A driverless forklift measures fork height with a thin steel wire drawn from a box on its left leg; the box is 98 mm high and reaches 30 mm outboard and 62 mm inboard of the wire. The 12 mm bulkhead ahead of it, fillet-welded to the leg's top, ends 8 mm inboard of the wire and 93 mm above the leg, so knocks from the front can reach both. Design a shield for the bulkhead's front face, using its two M6 threads 43 mm inboard of the wire, 23 and 78 mm above the leg. A distance sensor, 50 × 76 × 28 mm, shares these screws and sits on the shield. One per truck makes 150 a year.

What needs covering is the gap beside and above the bulkhead, where the wire leaves its box. A flat plate, 143 mm wide and 164 mm high, does that. It reaches 24 mm outboard of the wire and 174 mm above the leg, so the wire's first 76 mm over the box lie behind it. Some 6 mm of the box's outer edge stay uncovered, and the plate stops 10 mm above the leg. The weld between bulkhead and leg, with a throat of 5 mm, stands some 7 mm high: a plate that came down to 4 mm above the leg would ride on it by 3 mm and not lie flat. At 10 mm the lower edge clears the weld by 3 mm, and the sensor, which starts 12.5 mm above the leg, still lies wholly on the plate.

The two screws pass through sensor and guard into the bulkhead, so the guard needs no fasteners of its own and gives the sensor a flat seat.

It will be knocked and scraped, and paint would chip. Stainless steel 304, 3 mm thick, is laser-cut, deburred and left bright. The corners are rounded to 5 mm for the hands that work beside it.

The model, in build123d:

```python
"""Encoder guard.

Seen from the front: x = 0 is the truck's middle and y = 0 the floor, so the wire is at x = -553, outboard is -x,
and the leg's top is at y = 77. The face on z = 0 lies on the bulkhead.
"""

from build123d import *

CUT = Mode.SUBTRACT
CLEAR = {3: 3.4, 4: 4.5, 5: 5.5, 6: 6.6, 8: 9, 10: 11, 12: 13.5, 16: 17.5}  # ISO 273, medium
GUARD_T = 3
GUARD_SCREWS = [(-510, z) for z in (100, 155)]
LEG_Z = 22
LEG_T = 55
LEG_TOP = LEG_Z + LEG_T


def rect(x0, x1, y0, y1, r=0, mode=Mode.ADD):
    with Locations(((x0 + x1) / 2, (y0 + y1) / 2)):
        RectangleRounded(abs(x1 - x0), abs(y1 - y0), r, mode=mode) if r else Rectangle(abs(x1 - x0), abs(y1 - y0), mode=mode)


def holes(d, points):
    with Locations(*points):
        Circle(d / 2, mode=CUT)


with BuildPart() as guard:
    with BuildSketch():
        rect(-577, -434, LEG_TOP + 10, 251, 5)  # clears the weld between bulkhead and leg, 7 high
        holes(CLEAR[6], GUARD_SCREWS)
    extrude(amount=GUARD_T)

result = guard.part
```
